We need the weather cover under a small delivery robot's chassis. It carries no structure. Datum: the ground under the robot's centre, x right, y front, z up.

- A lamp ring seals on its rim at z 156: outline 407 x 550, corners R116.
- A metal tray lies on its floor at z 71.7, with M4 screws at x ±100, y -190, -70 and 115.
- Axle tubes, 55 mm, cross at y ±240, z 100. The tyres' inner faces are at x ±231.
- Openings: 24 mm for a sensor in the middle of each wall, z 132; 50 x 42 R10 in the rear wall, x -55, z 132; a 10 mm drain pipe at (30, -206.5); a 40 mm speaker at (146, -85); 12 mm tool access at x ±170, y ±50 and ±150.

Ground clearance is 60 mm. Expect rain, sun and -10 °C. Sixty a year.

A wide, shallow tray with no load suits formed sheet, and 60 a year suits one raised tool. I take ASA because it stands sunlight without paint. A 4 mm sheet thins to about 2.7. The walls lean 1.5 degrees to leave the tool, and the floor's edge has a 30 mm radius so that the sheet is not drawn thin there. The underside comes to z 69, which leaves room for screw heads above the 60 mm limit.

All openings are routed after forming. The axle holes are 60 long by 56 high for the 55 mm tube. Forming may stray by 0.5 % of 240 mm, or 1.2 mm, and 30 K of cooling takes another 0.65. The 2.5 mm of play each way covers both. Left open, these gaps would let in spray from the wheels, and so would the eight 12 mm tool holes. So once the tubes are in, I fill the gap round each with butyl, which stays soft and follows the tub as it shrinks. A rubber plug closes each tool hole and pulls out again for the tool; its head, 1.2 mm thick, comes down to z 67.8, still above the 60 mm limit. Butyl and plugs are fitted at assembly, so the model shows the tub alone.

Seven 4.5 mm holes let the speaker out. Two more, at the front and rear of the floor, let water weep away.

The model, in build123d:

```python
"""Tub."""

import math
from functools import cache
from build123d import *

SIDES = (-1, 1)


def slot(d, play):
    """A hole drawn out by so much each way, as a rounded rectangle."""
    return d + 2 * play, d, d / 2 - 0.01


def grid(a, b, at=(0, 0)):
    """The four corners of an a by b pattern."""
    return [(at[0] + sa * a / 2, at[1] + sb * b / 2) for sa in SIDES for sb in SIDES]


TYRE_D = 200
WHEELBASE = 480
AXLE_Y, AXLE_Z = WHEELBASE / 2, TYRE_D / 2
TUBE_D = 55
SHELL_SCREWS = grid(340, 100) + grid(340, 300)
ACCESS_D = 12  # in the tub, under each of these screws; a rubber plug closes it
TUB_W, TUB_L, TUB_R = 407, 550, 116
TUB_Z, TUB_TOP = 69, 156
TUB_EDGE_R, TUB_DRAFT = 30, 1.5
TUB_WALL = 2.7
TUBE_PLAY = 2.5  # filled with butyl once the tube is in
TUBE_HOLE = slot(TUBE_D + 1, TUBE_PLAY - 0.5)
SENSOR_Z = 132
SENSOR_HOLE = 24
FLAP_X, FLAP_W, FLAP_H, FLAP_R = -55, 50, 42, 10
TUB_SCREWS = [(x, y) for x in (-100, 100) for y in (-190, -70, 115)]
SPEAKER_AT = (146, -85)
SPEAKER_HOLES = [SPEAKER_AT] + [(SPEAKER_AT[0] + 9 * math.cos(k * math.pi / 3), SPEAKER_AT[1] + 9 * math.sin(k * math.pi / 3)) for k in range(6)]
DRAIN_AT = (30, -206.5)
DRAIN_D = 10
DRAIN_HOLE = DRAIN_D + 0.4
WEEP_HOLES = [(0, s * 222) for s in SIDES]


def facing(at, z, x=None):
    """A plane at a point whose normal is z."""
    return Plane(origin=at, z_dir=z, x_dir=x or ((0, 1, 0) if abs(z[0]) > 0.9 else (1, 0, 0)))


def pad(plane, size, height, at=((0, 0),), mode=Mode.ADD):
    """Extrudes circles (size is a diameter) or rounded rectangles (width, height, radius) from a plane."""
    with BuildSketch(plane, mode=Mode.PRIVATE) as outline:
        with Locations(*at):
            RectangleRounded(*size) if isinstance(size, tuple) else Circle(size / 2)
    extrude(outline.sketch, amount=height, dir=plane.z_dir, mode=mode)


def cut(plane, size, height, at=((0, 0),)):
    pad(plane, size, height, at, Mode.SUBTRACT)


def level(z):
    return Plane.XY.offset(z)


def grown(size, by):
    return size[0] + 2 * by, size[1] + 2 * by, size[2] + by


def across(x):
    """The plane at x whose sketch axes are y and z."""
    return Plane.YZ.offset(x)


@cache
def tub_skin(inset=0, top=TUB_TOP):
    lean = math.tan(math.radians(TUB_DRAFT))
    with BuildPart() as skin:
        with BuildSketch(level(top)):
            RectangleRounded(*grown((TUB_W, TUB_L, TUB_R), (top - TUB_TOP) * lean - inset))
        extrude(amount=TUB_Z + inset - top, taper=TUB_DRAFT)
        fillet(skin.edges().group_by(Axis.Z)[0], TUB_EDGE_R - inset)
    return skin.part


def tub_wall(way, z=SENSOR_Z, along=0):
    """The plane of the tub's outer face at height z: way is the level direction it looks in."""
    reach = (TUB_W if way[0] else TUB_L) / 2 - (TUB_TOP - z) * math.tan(math.radians(TUB_DRAFT))
    return facing((way[0] * reach - way[1] * along, way[1] * reach + way[0] * along, z), (*way, 0), (-way[1], way[0], 0))


SENSOR_WAYS = [(0, -1), (1, 0), (0, 1), (-1, 0)]
FLAP_PLANE = tub_wall((0, -1), along=FLAP_X)


@cache
def make_tub():
    with BuildPart() as tub:
        add(tub_skin())
        add(tub_skin(TUB_WALL, TUB_TOP + 1), mode=Mode.SUBTRACT)
        for side in SIDES:
            cut(across(side * (TUB_W / 2 - TUB_R + 6)), TUBE_HOLE, side * TUB_R, [(s * AXLE_Y, AXLE_Z) for s in SIDES])
        for way in SENSOR_WAYS:
            cut(tub_wall(way).offset(3), SENSOR_HOLE, -8)
        cut(FLAP_PLANE.offset(3), (FLAP_W, FLAP_H, FLAP_R), -8)
        cut(level(TUB_Z - 1), 4.5, TUB_WALL + 2, TUB_SCREWS + SPEAKER_HOLES + WEEP_HOLES)
        cut(level(TUB_Z - 1), DRAIN_HOLE, TUB_WALL + 2, [DRAIN_AT])
        cut(level(TUB_Z - 1), ACCESS_D, TUB_WALL + 3, SHELL_SCREWS)
    return tub.part


result = make_tub()
```
